We need the large silver plate on the front of a standing figure's right thigh. The datum is straight ahead on the thigh, level with the lowest fixing point, which lies at -1°; angles are positive toward the outside. The other points, all bored 1.7 mm and 0.25 mm proud, are at 41° and 40 mm up, -35° and 46, 1° and 74, and 22° and 144. The shell beneath is divided 156 mm up, and its upper part belongs to the hips. Neighbouring plates limit it: outside at 22° (82 mm down), 43° (24 down), 61° (54 up) and 38° (200 up); inside at -60° from 54 mm down to 50 up; the knee plate 104 mm down at 18°, 110 down at the front and 157 down at -55°. Knocks in transport are the worst load. It must be exchangeable by hand; 20 a year.

About 346 mm long and curved both ways, the plate would need a large tool if moulded; 20 a year call for sintered nylon, painted silver. It is 2.6 mm thick and lies 0.9 mm off the thigh, so a knock presses it onto the shell before it can bend far.

All five screws go into the thigh's own shell. The top of the plate runs on across the division and hides it, but isn't fixed to the hips, so the two shells needn't line up exactly for the screws to fit. The plate has to come off before the hips' shell does. Each fixing point has a 6.5 mm pad, a 2.5 mm hole and a recess for a 2.2 mm screw.

Along the upper inner side the face is stepped down by 1.2 mm, which leaves 1.4 mm. The step is styling, and no screw lies in it. Beside the inner neighbour the outline narrows to a tail toward the knee.

The part in CadQuery (millimetres):

```python
"""Thigh plate right.

Drawn in place on the figure: z is the height above the floor, and the brief's datum is level with z = 722. The front looks toward -y.
The plate is built for the left thigh (+x) and mirrored to the right.
"""

import math
import cadquery as cq

LEG = ((110, 35, 79, 36, 81, 2.2), (150, 36, 78, 35, 79, 2.2), (190, 36, 78, 33, 77, 2.2), (240, 35, 79, 29, 77, 2.2), (290, 33, 83, 24, 79, 2.1), (340, 28, 90, 17, 86, 2.1),
       (390, 23, 97, 10, 92, 2.1), (440, 22, 99, 0, 85, 2.1), (490, 21, 101, -15, 69, 2.1), (540, 18, 103, -32, 60, 2.1), (590, 14, 108, -45, 56, 2.1), (640, 10, 113, -60, 53, 2.1),
       (690, 7, 119, -72, 52, 2.1), (740, 6, 126, -81, 53, 2.1), (790, 6, 134, -86, 56, 2.1), (840, 6, 141, -85, 63, 2.1), (890, 7, 146, -80, 70, 2.1), (940, 10, 148, -70, 72, 2.1),
       (975, 16, 143, -59, 65, 2.1), (1000, 26, 130, -45, 50, 2.1), (1018, 40, 109, -27, 30, 2.1))
PLATE_GAP = 0.9
PLATE_TOP = 3.5
PAD_TOP = 0.25
HEAD_SEAT = 1.8
TAP_CLEAR = 2.5
TAP_HEAD = 4.8
BOSS_D = 6.5
THIGH_PLATE = [[(27, 946)], [(0, 937), (-8, 880), (-31, 830), (-64, 795)], [(-84, 796)], [(-84, 780)], [(-47, 778), (-52, 736), (-47, 670)], [(-61, 606)], [(-55, 600)], [(-9, 648)], [(-7, 680)], [(5, 680)],
               [(9, 642), (33, 700)], [(53, 758), (39, 826), (29, 900)]]
THIGH_SCREWS = [(22, 866), (41, 762), (1, 796), (-1, 722), (-35, 768)]
THIGH_STEP = [[(36, 922), (14, 880), (-1, 844), (-15, 809)], [(-43, 772)], [(-92, 768)], [(-92, 830)], [(-20, 955)], [(36, 955)]]


def row_at(rows, z):
    """x0, x1, y0, y1 and fullness at z, on curves that never overshoot the rows."""
    k = min(max(sum(r[0] <= z for r in rows) - 1, 0), len(rows) - 2)
    step = rows[k + 1][0] - rows[k][0]
    t = (z - rows[k][0]) / step

    def rate(i, c):
        return (rows[i + 1][c] - rows[i][c]) / (rows[i + 1][0] - rows[i][0])

    def slope(i, c):
        p, q = rate(max(i - 1, 0), c), rate(min(i, len(rows) - 2), c)
        return 2 * p * q / (p + q) if p * q > 0 else 0

    if not 0 <= t <= 1:
        return [rows[k][c] + rate(k, c) * t * step for c in range(1, 6)]
    return [(1 - t) ** 2 * ((1 + 2 * t) * rows[k][c] + t * step * slope(k, c)) + t * t * ((3 - 2 * t) * rows[k + 1][c] + (t - 1) * step * slope(k + 1, c)) for c in range(1, 6)]


def point(form, angle, z, off=0):
    """The point of a form at an angle from its front, or of the surface that lies off outside it."""
    *sides, n = row_at(form, z)
    below, above = row_at(form, z - 6), row_at(form, z + 6)
    x0, x1, y0, y1 = (s + way * off * min(math.hypot(1, (b - a) / 12), 3) for s, a, b, way in zip(sides, below, above, (-1, 1, -1, 1)))
    u, v = math.sin(math.radians(angle)), math.cos(math.radians(angle))
    k = (abs(u) ** n + abs(v) ** n) ** (-1 / n)
    return cq.Vector((x0 + x1 + (x1 - x0) * k * u) / 2, (y0 + y1 - (y1 - y0) * k * v) / 2, z)


def spot(form, angle, z):
    """The tangent plane of a form, z outward and y up."""
    along = point(form, angle + 1, z) - point(form, angle - 1, z)
    up = point(form, angle, z + 2) - point(form, angle, z - 2)
    return cq.Plane(point(form, angle, z), along, along.cross(up))


def spread(a, b, step):
    count = max(3, math.ceil(abs(b - a) / step))
    return [a + (b - a) * k / count for k in range(count + 1)]


def curve(points):
    return cq.Edge.makeSpline(points, parameters=list(range(len(points))))


def fence(form, outline, low, high):
    """Walls that stand square on a form along an outline."""
    walls = []
    for run, following in zip(outline, outline[1:] + outline[:1]):
        flat = cq.Edge.makeSpline([cq.Vector(a, z) for a, z in (*run, following[0])])
        length = flat.Length()
        planes = [spot(form, p.x, p.y) for p in flat.positions([t / length for t in spread(0, length, 14)])]
        walls.append(cq.Face.makeRuledSurface(*(curve([p.origin + p.zDir * h for p in planes]) for h in (low, high))))
    return cq.Shell.makeShell(walls)


def layer(form, angles, heights, low, high):
    """The layer from low to high above a form, through a grid of angles and heights."""
    sections = []
    for z in heights:
        inner, outer = ([point(form, a, z, off) for a in angles] for off in (low, high))
        sections.append(cq.Wire.assembleEdges([curve(inner), cq.Edge.makeLine(inner[-1], outer[-1]), curve(outer[::-1]), cq.Edge.makeLine(outer[0], inner[0])]))
    return cq.Solid.makeLoft(sections)


def patch(form, outline, low, high, margin=7):
    """The layer from low to high above a form, inside an outline."""
    angles, heights = zip(*(p for run in outline for p in run))
    solid = layer(form, spread(min(angles) - margin, max(angles) + margin, 11), spread(min(heights) - margin, max(heights) + margin, 2 * margin), low, high)
    cuts = solid.split(fence(form, outline, low - 1.5, high + 2)).Solids()
    return cq.Workplane(obj=sorted(cuts, key=lambda s: min(v.Z for v in s.Vertices()))[1])


def peg(plane, d, z0, z1):
    """A cylinder along the normal of a plane."""
    return cq.Workplane(plane).workplane(offset=z0).circle(d / 2).extrude(z1 - z0)


def make_thigh_plate_left():
    """A silver plate: its layer on the form, a pad and a counterbore at each screw, and its trim."""
    seats = [spot(LEG, *p) for p in THIGH_SCREWS]
    plate = patch(LEG, THIGH_PLATE, PLATE_GAP, PLATE_TOP)
    for s in seats:
        plate = plate.union(peg(s, BOSS_D, PAD_TOP, HEAD_SEAT))
    for s in seats:
        plate = plate.cut(peg(s, TAP_CLEAR, -1, 20)).cut(peg(s, TAP_HEAD, HEAD_SEAT, 20))
    return plate.cut(patch(LEG, THIGH_STEP, PLATE_TOP - 1.2, PLATE_TOP + 2))


result = make_thigh_plate_left().mirror("YZ")
```
